Please design the hold-down for a small gear motor in an open toy chassis. The motor hangs on its output shaft and its can lies on a rod, from which it must not lift when it stalls.

Measure from the inner face of the near side rail's web, with heights from the motor's axis. The can is round on top, 20.1 mm in diameter, and its crest lies 27 mm from that face. The web has two 2.1 mm holes at a height of 5 mm, 5 mm apart along the rail, and 2 mm tapping screws enter from outside. A rib on the rail reaches up to 2.3 mm. The gearbox's neck stands higher than the can and ends 7.5 mm to one side of the holes' midpoint. The far rail's web begins 52 mm from the same face, and its top is at 7.5 mm.

The stalled motor lifts with 0.8 N. Allow for 2 N in all. Builders would like spare holes for 2 mm screws on top. 20,000 a year, for dry rooms.

The rail's face is upright and the can's crest is level, so the part is an angle: a short leg on the rail and a long arm over the motor. I stamp and bend it from 1 mm DC01 steel. That is thick enough for the screws to cut a thread in 1.6 mm pilots, so there are no nuts to reach inside the chassis.

The strip is 11 mm wide, which clears the gearbox's neck by 2 mm. The leg ends just above the rail's rib. The arm reaches over the far rail and stays free there, so only one end needs screws.

With a square bend, the arm would only touch the can, and a bend 1° too open would let the can lift by almost 0.5 mm. So I bend it 1° tighter, to 89° between leg and arm: the arm springs down on the can, and still touches it if the bend comes out 1° too open. The plastic rail gives with it, so the spring's force is still to be measured on the first parts, against the 2 N.

Eight pairs of 2.3 mm holes run along the arm. Five serve the builder; the three over the can have no room beneath for a screw and its nut. The holes weaken the arm most at the first pair, 17 mm from the crest: 2 × 17 = 34 N mm on (11 - 4.6) × 1² / 6 = 1.07 mm³ gives 32 MPa. At the leg's pilots it is 2 × 26.5 = 53 N mm on (11 - 3.2) × 1² / 6 = 1.3 mm³, or 41 MPa, still far below yield, which for DC01 can start at 140 MPa. The sprung arm may press harder than 2 N, and the pilots reach that yield at 140 / 41 × 2 = 6.8 N, so the force measured on the first parts must also stay below this.

CAD program (build123d, mm):

```python
"""Motor strip, unsprung. Holds the motor down, and lies on it along +y, underside at z = 0; its leg hangs from y = 0 and leans in under the arm."""

from build123d import *

PITCH = 5
PILOT_D = 1.6
PLATE_EDGE = 2.5
SHEET, BEND_R = 1, 1  # thicker than the screws' pitch
STRIP_W = 11
STRIP_CORNER = 2.5
STRIP_HOLE_D = 2.3
STRIP_ROWS, STRIP_PITCH, STRIP_GAUGE = 8, 5.8, 5.5  # pairs of holes, along and across
STRIP_FIRST, STRIP_END = 9, 3  # from the leg to the first pair, and from the last to the free end
STRIP_SPRING = 1  # degrees by which it is bent further than it sits
MOTOR_D = 20.1
STRIP_L = STRIP_FIRST + (STRIP_ROWS - 1) * STRIP_PITCH + STRIP_END
STRIP_DROP = MOTOR_D / 2 - PITCH  # from its underside down to the screws

foot = -STRIP_DROP - PLATE_EDGE
slant = Vector(0, -1).rotate(Axis.Z, STRIP_SPRING).X  # of the leg, toward the arm, for each mm down
with BuildPart() as strip:
    with BuildSketch(Plane.YZ) as section:
        Polygon((-SHEET - slant * foot, foot), (-slant * foot, foot), (0, 0), (STRIP_L, 0), (STRIP_L, SHEET), (-SHEET - slant * SHEET, SHEET), align=None)
        fillet(section.vertices().sort_by_distance((0, 0, 0))[0], BEND_R)
        fillet(section.vertices().sort_by_distance((-SHEET, SHEET, 0))[0], BEND_R + SHEET)
    extrude(amount=STRIP_W / 2, both=True)
    fillet(strip.edges().filter_by(Axis.Z).group_by(Axis.Y)[-1] + strip.edges().filter_by(Axis.Y).group_by(Axis.Z)[0], STRIP_CORNER)
    with Locations((0, STRIP_FIRST + (STRIP_ROWS - 1) * STRIP_PITCH / 2, SHEET)):
        with GridLocations(STRIP_GAUGE, STRIP_PITCH, 2, STRIP_ROWS):
            Hole(STRIP_HOLE_D / 2, SHEET)
    with BuildSketch(Plane.XZ):
        with Locations((-PITCH / 2, -STRIP_DROP), (PITCH / 2, -STRIP_DROP)):
            Circle(PILOT_D / 2)
    extrude(amount=SHEET, both=True, mode=Mode.SUBTRACT)  # both ways, as the leg leans past y = 0

result = strip.part
```
